We need the chassis of a small desk vacuum's head. Datum: centre of its underside, z up, angles from x.

- Motor, shaft down: can 20.1 across, 15.1 over flats facing ±x, nose face at z = 6.55 on a 14 mm foam washer squeezed to 1.35; boss 6.1. Stall torque 3 mN m.
- Impeller below: 36 across, top at z = 3, needs 1 mm all round.
- Cell: 14.5 x 52.5 along x, axis at y = 19.5, z = 20. In a fall it pushes 95 N endways or sideways.
- Motor clamp: two legs at x = ±16, meeting this part at z = 13.6.
- Dome: three 4.5 mm bosses at radius 32.5, at 90°, 200° and 340°, ending at z = 30.
- Outer band: bore radius 40.9, lower edge at z = 6.8, 1 mm keys at the same angles.
- Filter: three hooks 8 wide, 1.4 thick and 12.2 tall, outer face at radius 29.7, with 0.7 barbs from z = 10 up, at 30°, 150° and 270°.
- Exhaust rises inside a cup rim of radius 40.4 at z = 0.

Screws are 2 x 8. 200,000 a year.

Nearly everything in the head locates on this piece, so it is one ABS injection moulding with every feature drawn along z.

A bell 4 mm deep forms the fan's ceiling, 1 mm over the impeller. On its back stands a flat-sided pocket 12 mm tall; the flats take the motor's torque. The washer lies in a shallow recess.

Two ribs cradle the cell and reach 5 mm past it on each side, for a fall on the face or back. Across each end stands a 1.2 mm wall, tied to the rim by two buttresses because it would bend too easily alone.

Three hollow posts rise to the dome's bosses. Their screws go in from below, through wells with 1.4 mm of plastic under the heads. Two shorter bosses take the motor clamp.

The neck is 76 mm across and curves outward to the rim, which turns the exhaust sideways. A 2.5 mm spigot with three keyways centres the band. Three slots with catches receive the filter's hooks.

The part in CadQuery (millimetres):

```python
"""Motor deck."""

import cadquery as cq
from math import cos, radians, sin, sqrt, tan

BRISTLE_OUT = 3
CUP_H = 22
GAP_H = 4.2  # exhaust gap
RIM_H = 2.6  # black rim of the deck
BAND_H = 18.2
CUP_Z = BRISTLE_OUT
DECK_Z = CUP_Z + CUP_H
BAND_Z = DECK_Z + GAP_H + RIM_H
HEAD_Z = BAND_Z + BAND_H  # datum of the dome and of all that is fixed in it
WALL = 1.6
THIN = 1.2  # inner walls
RIB = 1.0
BORE_DRAFT = 0.6  # bores, bosses and ribs
PLAY = 0.1
FIT = 0.15  # a side, where one moulding sits in another
LEAD_IN = 0.3
PILOT_D, BOSS_D, CLEAR_D, WELL_D = 1.65, 4.5, 2.2, 4.4
SCREW_FLOOR = 1.4  # plastic under a head
BOSS_SEAT = 0.8  # a boss pilots this deep in its post
LOCK_PLAY = 0.2
FRAME_IN_R = 25.8
HOOKS, HOOK_AT, HOOK_X = 3, 30, 29.7
HOOK_W, HOOK_T, HOOK_H = 8, 1.4, 10
BARB = 0.7
RIM_R, NECK_R, NECK_TOP_R = 42, 38, 41.6
NECK_MID = (39, 2)  # a point of the neck's cove
SKIRT_H, SKIRT_T = 2.5, 1.3
SPIGOT_H, SPIGOT_T, SPIGOT_PLAY = 2.5, 1.2, 0.45
BELL_R, BELL_H = 22.5, 4  # fan chamber
POCKET_H = 12
POST_R, POST_ANGLES, POST_D = 32.5, (90, 200, 340), 7.5  # screw posts
LEG_X = 16
LEG_BOSS_H = 8
CRADLE_X, CELL_END_PLAY = 12, 0.3
CRADLE_HORN = 5  # width of a cradle rib on each side of the cell, which it holds in a fall on the face or back
END_WALL_Y, END_WALL_W, END_WALL_TOP = 20.7, 9.4, 46  # takes the cell's 95 N in a fall from the desk
BUTTRESS_Y, BUTTRESS_R = (16.8, 22.5), 39.7  # tie each end wall to the deck's rim
BAND_R = 42.5
BAND_LEDGE_R = 37.5
KEY_W = 1.0  # one beside each screw post
DOME_BOSS_Z = 5
MOTOR_D = 20.1
MOTOR_FLATS = 15.1
MOTOR_BOSS_D = 6.1
WASHER_D = 14
WASHER_SEAT = 0.4
CELL_D, CELL_L, CELL_Y, CELL_Z = 14.5, 52.5, 19.5, 45
BAND_BORE_R = BAND_R - WALL
POST_TOP = HEAD_Z + DOME_BOSS_Z - DECK_Z
LEG_TOP = BELL_H + WALL + LEG_BOSS_H


def lean(height, angle):
    return height * tan(radians(angle))


def polar(radius, angle):
    return radius * cos(radians(angle)), radius * sin(radians(angle))


POSTS = [polar(POST_R, angle) for angle in POST_ANGLES]


def mirrored(x, y):
    return (-x, y), (x, y)


def pin(d, start, end, draft=BORE_DRAFT, at=((0, 0),)):
    """A round boss or hole along z: d across at start, and wider by its draft toward end (narrower, if negative)."""
    height = abs(end - start)
    radii = d / 2, d / 2 + lean(height, draft)
    if draft:
        solid = cq.Solid.makeCone(*(radii if end > start else radii[::-1]), height)
    else:
        solid = cq.Solid.makeCylinder(d / 2, height)
    return (
        cq.Workplane("XY", origin=(0, 0, min(start, end)))
        .pushPoints(at)
        .eachpoint(lambda loc: solid.moved(loc), True)
    )


def hole(d, mouth, end, draft=0, at=((0, 0),)):
    """A hole along z with a lead-in at its mouth."""
    lead_end = mouth + (2 if end > mouth else -2) * LEAD_IN
    return pin(d, mouth, end, draft, at).add(pin(d + 2 * LEAD_IN, mouth, lead_end, -45, at))


def block(length, width, start, end, draft=BORE_DRAFT, at=(0, 0)):
    """A drafted block along z: length x width at start, and smaller toward end (larger, if the draft is negative)."""
    less = lean(abs(end - start), draft)
    return (
        cq.Workplane("XY", origin=(*at, start))
        .rect(length, width)
        .workplane(offset=end - start)
        .rect(length - 2 * less, width - 2 * less)
        .loft(ruled=True)
    )


def motor_plan(plane, grow):
    """The flat-sided outline of the motor's can, grown all round."""
    r, x = MOTOR_D / 2 + grow, MOTOR_FLATS / 2 + grow
    y = sqrt(r**2 - x**2)
    return (
        plane.moveTo(x, y)
        .threePointArc((0, r), (-x, y))
        .lineTo(-x, -y)
        .threePointArc((0, -r), (x, -y))
        .close()
    )


# the bell under the deck, in which the impeller turns
fan_room = cq.Workplane(obj=cq.Solid.makeCone(FRAME_IN_R, BELL_R, BELL_H)).edges(">Z").fillet(2)

seat, roof = GAP_H + RIM_H, BELL_H + WALL
spigot_r = BAND_BORE_R - SPIGOT_PLAY
cell_z, end_x, end_top = CELL_Z - DECK_Z, CELL_L / 2 + CELL_END_PLAY, END_WALL_TOP - DECK_Z

# a wall across each end of the cell, on two buttresses
ends = cq.Workplane("XY")
envelope = (
    cq.Workplane("XZ")
    .polyline([
        (0, WALL / 2), (NECK_R - WALL, WALL / 2), (BUTTRESS_R + PLAY, GAP_H + 0.8), (BUTTRESS_R, seat + SPIGOT_H),
        (BAND_LEDGE_R, end_top + 1), (0, end_top + 1),
    ])
    .close()
    .revolve(360, (0, 0), (0, 1))
)
for side in (-1, 1):
    wall = block(THIN, END_WALL_W, end_top, WALL / 2, -BORE_DRAFT, at=(side * (end_x + THIN / 2), END_WALL_Y))
    for y in BUTTRESS_Y:
        wall = wall.union(
            block(BAND_R - end_x, RIB, end_top, WALL / 2, -BORE_DRAFT, at=(side * (BAND_R + end_x + THIN) / 2, y))
        )
    ends.add(wall.intersect(envelope))

deck = (
    cq.Workplane("XZ")
    .moveTo(NECK_R, -1)
    .threePointArc(NECK_MID, (NECK_TOP_R, GAP_H))
    .polyline([
        (RIM_R, GAP_H), (RIM_R + 0.05, seat), (spigot_r, seat), (spigot_r, seat + SPIGOT_H - LEAD_IN),
        (spigot_r - LEAD_IN, seat + SPIGOT_H), (spigot_r - SPIGOT_T, seat + SPIGOT_H), (spigot_r - SPIGOT_T - PLAY, GAP_H + 0.8),
        (NECK_R - WALL, WALL), (FRAME_IN_R + WALL / 2, WALL), (BELL_R + WALL / 2, roof), (0, roof), (0, 0), (NECK_R - SKIRT_T - PLAY, 0),
        (NECK_R - SKIRT_T, -SKIRT_H), (NECK_R - PLAY, -SKIRT_H),
    ], includeCurrent=True)
    .close()
    .revolve(360, (0, 0), (0, 1))
)
for r, z, radius in ((RIM_R, GAP_H, 0.25), (BELL_R + WALL / 2, roof, 2 + WALL), (FRAME_IN_R + WALL / 2, WALL, 1)):
    deck = (
        deck.edges("%CIRCLE")
        .filter(lambda e: abs(e.radius() - r) < 0.01 and abs(e.Center().z - z) < 0.01)
        .fillet(radius)
    )
for angle in POST_ANGLES:  # keyways for the band
    deck = deck.cut(
        cq.Workplane("XY")
        .box(4, KEY_W + 2 * LOCK_PLAY, SPIGOT_H, centered=(True, True, False))
        .translate((spigot_r, 0, seat))
        .rotate((0, 0, 0), (0, 0, 1), angle)
    )

# motor pocket
floor = cq.Plane(origin=(0, 0, roof))
deck = deck.union(motor_plan(cq.Workplane(floor), THIN + 3 * PLAY).extrude(POCKET_H, taper=BORE_DRAFT))
pocket = motor_plan(cq.Workplane(floor), PLAY).workplane(offset=POCKET_H)
deck = deck.cut(motor_plan(pocket, PLAY + lean(POCKET_H, BORE_DRAFT)).loft(ruled=True))
deck = deck.newObject(deck.faces(">Z").val().innerWires()[0].Edges()).chamfer(LEAD_IN)

# bosses for the retainer, tied to the pocket
deck = deck.union(pin(BOSS_D, LEG_TOP, roof, at=mirrored(LEG_X, 0)))
start = MOTOR_FLATS / 2 + THIN / 2 + PLAY
for x, y in mirrored((LEG_X + start) / 2, 0):
    deck = deck.union(block(LEG_X - start, RIB, LEG_TOP - 2, roof, -BORE_DRAFT, at=(x, y)))
deck = deck.cut(hole(PILOT_D, LEG_TOP, roof, -BORE_DRAFT, at=mirrored(LEG_X, 0)))

# cradle and end walls of the cell
for x, y in mirrored(CRADLE_X, CELL_Y):
    deck = deck.union(block(RIB, CELL_D + 2 * CRADLE_HORN, cell_z - 1, WALL / 2, -BORE_DRAFT, at=(x, y)))
deck = deck.cut(cq.Workplane("YZ", origin=(-CELL_L / 2, CELL_Y, cell_z)).circle(CELL_D / 2).extrude(CELL_L))
deck = deck.union(ends)

# posts for the dome's screws
deck = (
    deck.union(pin(POST_D, WALL / 2, POST_TOP + BOSS_SEAT, -BORE_DRAFT, at=POSTS))
    .cut(pin(WELL_D, POST_TOP - SCREW_FLOOR, 0, at=POSTS))
    .cut(pin(CLEAR_D, POST_TOP - SCREW_FLOOR, POST_TOP, 0, at=POSTS))
    .cut(hole(BOSS_D + 2 * FIT, POST_TOP + BOSS_SEAT, POST_TOP, at=POSTS))
)

# catches and slots for the filter's hooks
slot_w = HOOK_T + BARB + 2 * LOCK_PLAY
catch = block(WALL, HOOK_W + 2, HOOK_H, WALL / 2, -BORE_DRAFT, at=(HOOK_X + FIT + WALL / 2, 0))
slot = block(slot_w, HOOK_W + 2 * FIT, 0, HOOK_H, -BORE_DRAFT, at=(HOOK_X + (FIT - slot_w) / 2 + PLAY / 2, 0))
for i in range(HOOKS):
    angle = HOOK_AT + i * 360 / HOOKS
    deck = deck.union(catch.rotate((0, 0, 0), (0, 0, 1), angle)).cut(slot.rotate((0, 0, 0), (0, 0, 1), angle))

deck = (
    deck.cut(fan_room)
    .cut(pin(WASHER_D + 2 * FIT, roof - WASHER_SEAT, roof))
    .cut(hole(MOTOR_BOSS_D + 2 * FIT, roof - WASHER_SEAT, BELL_H))
)

result = deck
```
